- Double-acting piston of a small gripper, in a hard-anodised 20 mm bore.
- Stroke 5 mm. The cylinder's end faces are 13.2 mm apart, and the piston must touch neither; the jaws are the stops.
- Clamped between two 6 mm rods. A 4 mm stud on the rear rod passes through it into the front rod. The stud is plain for its first 3.6 mm and threaded from there. Both rod ends are chamfered to 5.4 mm.
- The stud is tightened to 1.2 N·m, about 1500 N.
- No air may pass along the stud.
- Filtered air to 8 bar, greased, 5 to 60 °C.
- Yearly need: 400.

Taking the 5 mm stroke and a little over 1 mm at each end from 13.2 mm leaves a piston 5.6 mm long. A slim double-acting seal makes that possible: its groove is 2.65 mm wide with a 14 mm floor. The piston is 19.8 mm across, so the seal touches the bore and the metal normally does not.

The clamping faces settle the material. At the rear, the rod bears only on the ring between its 5.4 mm end and the chamfered stud hole, about 7 mm². There 1500 N makes 210 MPa, which is too close to the yield of 6061, so I use 7075.

A small groove inside the 4.03 mm hole holds an O-ring on the stud. Skirt, grooves and hole are turned in one chucking and so run true to each other.

The model, in build123d:

```python
"""Grip piston, drawn with the jaws closed.

Z runs along its axis toward the front rod. Z = 0 lies on the gripper's housing, 41.7 mm ahead of the piston's front face.
"""

import math
from dataclasses import dataclass
from build123d import *

PZ = (0, 0, 1)
PITCH = {2.5: 0.45, 3: 0.5, 4: 0.7, 5: 0.8, 13: 0.5}  # ISO coarse, and a fine M13
FINE = 1  # pitch of any other thread
DRILL_POINT = 140
LEAD = 0.3  # chamfer of the piston's edges
PILOT_FIT = 0.03


@dataclass
class Holes:
    """Like holes: their mouths, the way into the metal, and a kind: drilled, flat, milled, reamed, bored or tapped."""
    name: str
    kind: str
    d: float
    depth: float
    way: tuple
    at: list
    through: bool = False
    lead: float = 0
    lead_angle: float = 45
    tip: float = DRILL_POINT

    @property
    def pitch(self):
        return PITCH.get(self.d, FINE)

    @property
    def core(self):
        if self.kind == "reamed":
            return round(self.d - (0.2 if self.d < 13 else 0.5), 1)
        return round(self.d - self.pitch, 2) if self.kind == "tapped" else self.d

    @property
    def core_depth(self):
        return self.depth + (0 if self.through else {"tapped": 1.6 * self.pitch, "reamed": 0.6}.get(self.kind, 0))

    @property
    def lead_depth(self):
        return self.lead / math.tan(math.radians(self.lead_angle))


@dataclass
class Groove:
    """A turned groove: the diameter that it is cut into, its floor diameter, its lower flank and its width."""
    rim: float
    floor: float
    z: float
    width: float


def point_length(d, tip=DRILL_POINT):
    return d / 2 / math.tan(math.radians(tip / 2))


def land(d, z0, z1, start=0.0, end=0.0):
    """(diameter, z) corners of one step of a turned outline, with chamfers; negative chamfers open a bore."""
    first = [(d - 2 * start, z0), (d, z0 + abs(start))] if start else [(d, z0)]
    return first + ([(d, z1 - abs(end)), (d - 2 * end, z1)] if end else [(d, z1)])


STROKE = 5  # piston, and each jaw
CAP_BACK = -35.5
GRIP_BORE = 20
COVER_FRONT = -48.5  # the rear end face at its foremost; air holds it 0.2 mm farther back
STUD = 4
PISTON_D, PISTON_END_ROOM = GRIP_BORE - 0.2, 1.2  # least room at each end; the jaws end the stroke
PISTON_BACK, PISTON_FRONT = COVER_FRONT + PISTON_END_ROOM, CAP_BACK - STROKE - PISTON_END_ROOM
PISTON_OUT = land(PISTON_D, PISTON_BACK, PISTON_FRONT, LEAD, LEAD)
PISTON_HOLE = Holes("stud hole", "reamed", STUD + PILOT_FIT, PISTON_FRONT - PISTON_BACK, PZ, [(0, 0, PISTON_BACK)], True, 0.2)
PISTON_GROOVE = Groove(PISTON_D, 14, PISTON_BACK + 1.5, 2.65)
STUD_GROOVE = Groove(PISTON_HOLE.d, 5.6, PISTON_BACK + 1.2, 1.3)


def outline(plane, corners):
    with BuildSketch(plane) as sketch:
        with BuildLine():
            Polyline(*corners, close=True)
        make_face()
    return sketch.sketch


def half_section(steps):
    """What lies between a turned outline and the Z axis."""
    corners = [(0, steps[0][1]), *[(d / 2, z) for d, z in steps], (0, steps[-1][1])]
    return outline(Plane.XZ, list(dict.fromkeys(corners)))


def turn(steps, mode=Mode.ADD):
    revolve(half_section(steps), Axis.Z, mode=mode)


def cut_grooves(*grooves):
    for g in grooves:
        air = g.rim / 2 + math.copysign(0.01, g.rim - g.floor)
        revolve(outline(Plane.XZ, [(g.floor / 2, g.z), (air, g.z), (air, g.z + g.width), (g.floor / 2, g.z + g.width)]), Axis.Z, mode=Mode.SUBTRACT)


def cut_holes(*sets):
    for h in sets:
        steps = [(h.d + 2 * h.lead, 0), (h.d, h.lead_depth), (h.d, h.depth)]
        if h.kind in ("drilled", "reamed", "tapped") and not h.through:
            steps += [(h.core, h.depth), (h.core, h.core_depth), (0, h.core_depth + point_length(h.core, h.tip))]
        with BuildPart(mode=Mode.PRIVATE) as hole:
            turn(steps)
        with Locations(*[Plane(origin=p, z_dir=h.way) for p in h.at]):
            add(hole.part, mode=Mode.SUBTRACT)


with BuildPart() as part:
    turn(PISTON_OUT)
    cut_holes(PISTON_HOLE)
    cut_grooves(PISTON_GROOVE, STUD_GROOVE)

result = part.part
```
